Body of a guided air slide: it bolts to a machine, guides two rods and houses an air cylinder. Datum: middle of the base at the rear face.

- Rods: 20 mm, at x ±50, z 46. They run in four bushes 26 mm outside and 25 long, behind wipers 28 mm across that need 5 mm of depth.
- Cylinder: 35 mm across, at x 0, z 46. Its fittings and switches stand upward, and it slides out forward.
- Front flange: four M6 at x ±45, z 14 and 68; two 5 mm dowels at x ±28, z 11. It may pull with 3 kN.
- Stop bolt: M10 at x ±41, z 15 in the rear face, screwed in up to 40 mm.
- Machine: M8 from above or M10 from below, at x ±72, y 15 and 95. M8 in each side, at y 30 and 80, z 10 and 66.
- Free threads: four M6, 7 mm deep, square to the slopes at the channel's mouth, at x ±29, z 71, y 62 and 83. No part of the slide uses them.
- Load: 170 N across, 125 mm ahead of the front face.
- The bushes need regreasing, through one press-in ball oiler for each rod, 6 mm across and 6 long, at x ±61, y 55, sunk 5 mm below the top.
- 1,500 a year; special tooling under 6,000 euros.

The long features all run one way, so the block is a sawn length of extruded 6063-T6. A pressure-casting die would cost more than the tooling limit.

- **Section:** a U, 163 x 78 mm. The channel is 48 wide, 6.5 mm clear of the cylinder on each side, and open at the top for fittings and switches.
- **Length:** 110 mm puts the bush centres 75 mm apart. The front pair then carries 170 x 218/75 = 494 N, about 0.5 MPa on each bush.
- **Guide bores:** 26 mm right through, finished in one set-up so that they stay parallel. A groove in each channel wall stops at a hub of radius 18, which leaves 5 mm of wall at the bore and 4 mm at the wiper seats.
- **Grease:** a 3 mm feed from the top breaks into each bore between its bushes.
- **Mounting holes:** 8.5 mm passes an M8 screw and is also the M10 tapping size, so one hole serves both. It clears the guide bore by 4.75 mm.
- **Stop threads:** 42 mm deep, so the bolt never bottoms.

The part in build123d (millimetres):

```python
"""Guide block."""

from build123d import *

AXIS_Z = 46  # cylinder and guide rods above the base
ROD_X = 50
EDGE = 0.5
PITCH = {4: 0.7, 6: 1, 8: 1.25, 10: 1.5}  # ISO 261 coarse
CORE = {6: 5, 8: 6.8, 10: 8.5}
RUN_OUT = 3  # pitches drilled beyond a blind thread
BLOCK_L, BLOCK_W, BLOCK_H, BLOCK_CHAMFER, BLOCK_FILLET = 110, 163, 78, 2, 1
CHANNEL_W, CHANNEL_FLOOR, SLOPE = 48, 20, 12
GROOVE_Z, GROOVE_CHAMFER, HUB_R = (37, 51), 2, 18  # along each wall of the channel, down to the hub round the guide bore
RECESS_Z, RECESS_DEPTH = (17, 61), 1.5  # along each side
GUIDE_BORE = 26
WIPER_D = 28
WIPER_SEAT = 5
MOUNT_X, MOUNT_Y, MOUNT_COUNTERBORE = 72, (15, 95), (14, 8)
MOUNT_THREAD = (10, 20)  # from below
SIDE_Y, SIDE_Z, SIDE_THREAD = (30, 80), (10, 66), (8, 15)  # depth
OIL_X, OIL_Y, OIL_WELL = 61, 55, (6, 11)  # depth
OIL_FEED = (3, 27)  # down to the grease room between the bushes
SLOPE_Y, SLOPE_THREAD, SLOPE_DOWN = (62, 83), (6, 7), 7  # SLOPE_DOWN: below the top
STOP_X, STOP_Z, STOP_THREAD = 41, 15, (10, 42)  # depth
FLANGE_SCREW_X, FLANGE_SCREW_Z, FLANGE_THREAD = 45, (14, 68), (6, 16)
DOWEL_X = 28
DOWEL_Z = 11
DOWEL_IN = 7
DOWEL_SEAT, DOWEL_DRILL = 4.98, (4.8, 9)  # an undersize reamer, so that the m6 pin is tight
SIDES = (-1, 1)
SLOPE_X, SLOPE_Z = CHANNEL_W / 2 + SLOPE - SLOPE_DOWN, BLOCK_H - SLOPE_DOWN
MAX = (Align.CENTER, Align.CENTER, Align.MAX)


def both(x, others):
    """A hole pattern on both sides of the middle."""
    return [(side * x, other) for side in SIDES for other in others]


def rear_face(y):
    return Plane(origin=(0, y, 0), x_dir=(1, 0, 0), z_dir=(0, -1, 0))


def front_face(y):
    return Plane(origin=(0, y, 0), x_dir=(-1, 0, 0), z_dir=(0, 1, 0))


def facing(at, way):
    return Plane(origin=at, z_dir=way)


def bored_hole(d, depth):
    """A flat-bottomed hole with a lead-in."""
    Cylinder(d / 2, depth, align=MAX, mode=Mode.SUBTRACT)
    Cone(d / 2, d / 2 + EDGE, EDGE, align=MAX, mode=Mode.SUBTRACT)


def tapped_hole(d, depth):
    bored_hole(d, depth)
    Cylinder(CORE[d] / 2, depth + RUN_OUT * PITCH[d], align=MAX, mode=Mode.SUBTRACT)


def block_section():
    """The extruded U, across and up."""
    side, wall, c = BLOCK_W / 2, CHANNEL_W / 2, BLOCK_CHAMFER
    half = [
        (side - c, 0), (side, c),
        (side, RECESS_Z[0]), (side - RECESS_DEPTH, RECESS_Z[0] + RECESS_DEPTH),
        (side - RECESS_DEPTH, RECESS_Z[1] - RECESS_DEPTH), (side, RECESS_Z[1]),
        (side, BLOCK_H - c), (side - c, BLOCK_H),
        (wall + SLOPE, BLOCK_H), (wall, BLOCK_H - SLOPE),
        (wall, GROOVE_Z[1] + GROOVE_CHAMFER), (wall + GROOVE_CHAMFER, GROOVE_Z[1]),
        (ROD_X, GROOVE_Z[1]), (ROD_X, GROOVE_Z[0]), (wall, GROOVE_Z[0]), (wall, CHANNEL_FLOOR),
    ]
    with BuildSketch() as section:
        Polygon(*half, *[(-x, z) for x, z in reversed(half)], align=None)
        with Locations(*both(ROD_X, [AXIS_Z])):
            Circle(HUB_R)
        fillet([v for v in section.vertices() if v.Y > 0 and abs(v.Y - AXIS_Z) > 0.01], BLOCK_FILLET)
    return section.sketch


with BuildPart() as block:
    with BuildSketch(Plane.XZ):
        add(block_section())
        with Locations(*both(ROD_X, [AXIS_Z])):
            Circle(GUIDE_BORE / 2, mode=Mode.SUBTRACT)
    extrude(amount=-BLOCK_L)
    with Locations(rear_face(0), front_face(BLOCK_L)), Locations(*both(ROD_X, [AXIS_Z])):
        bored_hole(WIPER_D, WIPER_SEAT)
    with Locations(rear_face(0)), Locations(*both(STOP_X, [STOP_Z])):
        tapped_hole(*STOP_THREAD)
    with Locations(front_face(BLOCK_L)):
        with Locations(*both(FLANGE_SCREW_X, FLANGE_SCREW_Z)):
            tapped_hole(*FLANGE_THREAD)
        with Locations(*both(DOWEL_X, [DOWEL_Z])):
            bored_hole(DOWEL_SEAT, DOWEL_IN)
            Hole(DOWEL_DRILL[0] / 2, DOWEL_DRILL[1])
    with Locations(Plane.XY.offset(BLOCK_H)):
        with Locations(*both(MOUNT_X, MOUNT_Y)):
            bored_hole(*MOUNT_COUNTERBORE)
            with Locations((0, 0, -MOUNT_COUNTERBORE[1])):
                bored_hole(CORE[MOUNT_THREAD[0]], BLOCK_H)
        with Locations(*both(OIL_X, [OIL_Y])):
            bored_hole(*OIL_WELL)
            Hole(OIL_FEED[0] / 2, OIL_FEED[1])
    with Locations(*[facing((x, y, 0), (0, 0, -1)) for x, y in both(MOUNT_X, MOUNT_Y)]):
        bored_hole(*MOUNT_THREAD)
    with Locations(*[facing((s * BLOCK_W / 2, y, z), (s, 0, 0)) for s in SIDES for y in SIDE_Y for z in SIDE_Z]):
        tapped_hole(*SIDE_THREAD)
    with Locations(*[facing((s * SLOPE_X, y, SLOPE_Z), (-s, 0, 1)) for s in SIDES for y in SLOPE_Y]):
        tapped_hole(*SLOPE_THREAD)

result = block.part
```
